The top plate of a drone's frame has a large opening through which the power board is lifted out. Your part spans that opening and must come off easily.

With the origin at the aircraft's centre, x forward, the plate offers M3 threads at (±66, ±33) and (±58, ±45) mm, on its upper face. Four arms run out at 30 degrees either side of the x axis, fore and aft. At full thrust each one pushes on the plate along its own line with about 240 N, and the opening interrupts that path.

The flight controller also stands on your part: 75 g with its steel plate, on four M3 gel dampers at (±29, ±25) mm. Leave as much of the opening free as you can, since cables rise through it. It is under a cover, so dry. One per aircraft, 150 a year.

The forces arrive along four lines at 30 degrees, and each pair of threads straddles one of them. An X therefore carries the load straight across and leaves the four sides open for cables.

I cut it from 1.5 mm 7075 sheet. At its narrowest a limb is about 21 mm wide, less a damper's 4.2 mm hole, so 240 N gives 240 / (17 x 1.5) = 9 MPa. The arm's line passes 6.5 mm off the limb's middle there, and the bending adds 240 x 6.5 / (1.5 x 21² / 6) = 14 MPa: about 24 MPa in all, where 7075-T6 yields near 500. Two screws an arm share the force unevenly, since the line passes 4.4 mm from the one at (66, 33) and 10 mm from the one at (58, 45): about 166 N and 74 N.

The arms squeeze a thin sheet, so buckling sets its thickness. Along x they press with 2 x 240 x cos 30° = 416 N. With the screws taken as hinges 124 mm apart, and only the two limbs' 42 mm of width counted all the way, the sheet buckles at π² x 71,000 x (42 x 1.5³ / 12) / 124² = 540 N. The broad middle adds to that, but thinner sheet is no place to save weight.

The middle of the X is broad enough to hold the four damper positions. Nuts clinched into 4.2 mm holes take the dampers' studs, so the controller can be fitted without reaching underneath. They must be the hardened kind made for hard sheet, as ordinary clinch nuts are too soft to bite into 7075-T6.

The part is flat: laser cut, tumbled to take off the sharp edges that cables would rub on, and anodised. Eight screws from above free it, and the power board can then come out.

The part in build123d (millimetres):

```python
"""Bridge. Ties the upper plate together over the power board, and carries the flight controller."""

from build123d import *

M3_CLEAR = 3.4
CLINCH_HOLE = {3: 4.2, 4: 5.4}
BRIDGE_T, BRIDGE_PLAN = 1.5, [(36, 17, 5), (74, 28, 5), (60, 53, 5), (19, 31, 10)]  # one quarter
FC_POSTS = [(sx * 29, sy * 25) for sx in (1, -1) for sy in (1, -1)]


def corners(x, y):
    return [(x, y), (-x, y), (-x, -y), (x, -y)]


def mirrored(quarter, rear=None):
    """A whole outline, anticlockwise, from its quarter in +x, +y, and the rear one if that differs."""
    half = quarter + [(-x, y, r) for x, y, r in (rear or quarter)[::-1]]
    return half + [(x, -y, r) for x, y, r in half[::-1]]


def outline(points, plane=Plane.XY):
    """A face through corners (x, y) or (x, y, radius)."""
    with BuildSketch() as sketch:
        Polygon(*[p[:2] for p in points], align=None)
        for x, y, radius in (p for p in points if len(p) > 2):
            fillet(sketch.vertices().sort_by_distance((x, y, 0))[0], radius)
    face = sketch.face()
    return plane * (face if face.normal_at().Z > 0 else -face)


BRIDGE_SCREWS = corners(66, 33) + corners(58, 45)

with BuildPart() as bridge:
    with BuildSketch():
        add(outline(mirrored(BRIDGE_PLAN)))
        with Locations(*BRIDGE_SCREWS):
            Circle(M3_CLEAR / 2, mode=Mode.SUBTRACT)
        with Locations(*FC_POSTS):
            Circle(CLINCH_HOLE[3] / 2, mode=Mode.SUBTRACT)
    extrude(amount=BRIDGE_T)

result = bridge.part
```
